- Hangs the top cymbal of a hi-hat on a moving 6 mm rod.
- Datum: the underside of the gripping part, heights along the rod.
- Cymbal: 12.7 mm hole, between two 10 mm felts of 12 mm bore, the lower felt resting at -37.
- Above the felts: two M12 x 1 nuts, 6 mm thick. Below: a nut with 8 mm of M12 x 1 thread, top face at -37. A small screw in it presses at 45 degrees on the end of this piece, near -46.
- At +21, an eye bolt lies across the rod. Its head is 8 mm high and 11 mm wide, and reaches 5.5 mm past the rod's axis; its M6 shank points sideways to a wing nut on a 12 mm washer. It pulls the rod against this piece with about 1,500 N.
- The rod must not slip at 370 N.
- Sweat; in full view.
- 400 a year.

A hollow stem through a 12.7 mm cymbal hole, round a 6 mm rod, leaves thin walls and fine threads. Stainless steel 303 suits both, turns well and polishes.

The 6.2 mm bore slides on the rod with little tilt. The stem is 12 mm and 47 mm long. Its M12 x 1 thread stops between -20 and -36, where it is turned down to 10.5 mm, so no thread saws at the cymbal. A 2.5 mm cone at the tip finds the cymbal's hole and gives the slanting screw a square seat.

The gripping part is 20 mm across and 31 mm high. An 8.2 x 11.2 mm pocket from the back takes the bolt's flat head and stops it turning. It ends 6.5 mm past the axis, so the head has 1 mm to move as it tightens. A 6.6 mm hole leads on to a flat at 8.5 mm for the washer. The 2 mm wall between is kept short to hold the wing nut close.

The model, in CadQuery:

```python
"""Clutch body."""

import cadquery as cq

PLAY = 0.2
PITCH = {3: 0.5, 4: 0.7, 5: 0.8, 6: 1, 8: 1.25, 10: 1.5, 12: 1, 18: 1.5, 30: 2}
CLEAR = {3: 3.4, 5: 5.5, 6: 6.6, 8: 8.4, 10: 10.5}
ROD_D = 6
CLUTCH_D = 20
CLUTCH_L = 31
CLUTCH_FLAT = 8.5
CLUTCH_ROUND = 3
STEM_D, STEM_L, STEM_CONE = 12, 47, 2.5  # passes the 12.7 hole of a standard cymbal
STEM_WAIST_D, STEM_WAIST = 10.5, (-36, -20)  # no thread where the cymbal hangs
EYE_Z = 21
EYE_HEAD = (-10, 5.5)
EYE_THREAD_D = 6
EYE_W = 11
EYE_T = 8
EYE_ROUND = 3
EYE_POCKET = cq.Plane(origin=(EYE_HEAD[1] + 1, 0, EYE_Z), xDir=(0, 0, 1), normal=(-1, 0, 0))


def boss(d, z0, z1):
    return cq.Workplane("XY", origin=(0, 0, z0)).circle(d / 2).extrude(z1 - z0)


def eye_outline(play=0):
    return cq.Sketch().rect(EYE_T + play, EYE_W + play).vertices().fillet(EYE_ROUND + play / 2)


body = (
    boss(CLUTCH_D, 0, CLUTCH_L)
    .faces(">Z").edges().fillet(CLUTCH_ROUND)
    .faces("<Z").edges().chamfer(1)
)
stem_end = boss(STEM_D, -STEM_L, STEM_WAIST[0]).faces("<Z").edges().chamfer(STEM_CONE)
eye_pocket = cq.Workplane(EYE_POCKET).placeSketch(eye_outline(PLAY)).extrude(CLUTCH_D)
eye_bore = (
    cq.Workplane("YZ", origin=(0, 0, EYE_Z))
    .circle(CLEAR[EYE_THREAD_D] / 2)
    .extrude(CLUTCH_D)
)
flat = cq.Workplane("XY", origin=(CLUTCH_FLAT, 0, CLUTCH_L)).box(
    CLUTCH_D, CLUTCH_D, 2 * (CLUTCH_L - EYE_Z), centered=(False, True, False)
).translate((0, 0, -2 * (CLUTCH_L - EYE_Z)))

result = (
    body
    .union(boss(STEM_WAIST_D, STEM_WAIST[0], 0))
    .union(boss(STEM_D, STEM_WAIST[1], -2 * PITCH[STEM_D]))
    .union(stem_end)
    .cut(boss(ROD_D + PLAY, -STEM_L, CLUTCH_L))
    .cut(eye_pocket)
    .cut(eye_bore)
    .cut(flat)
)
```
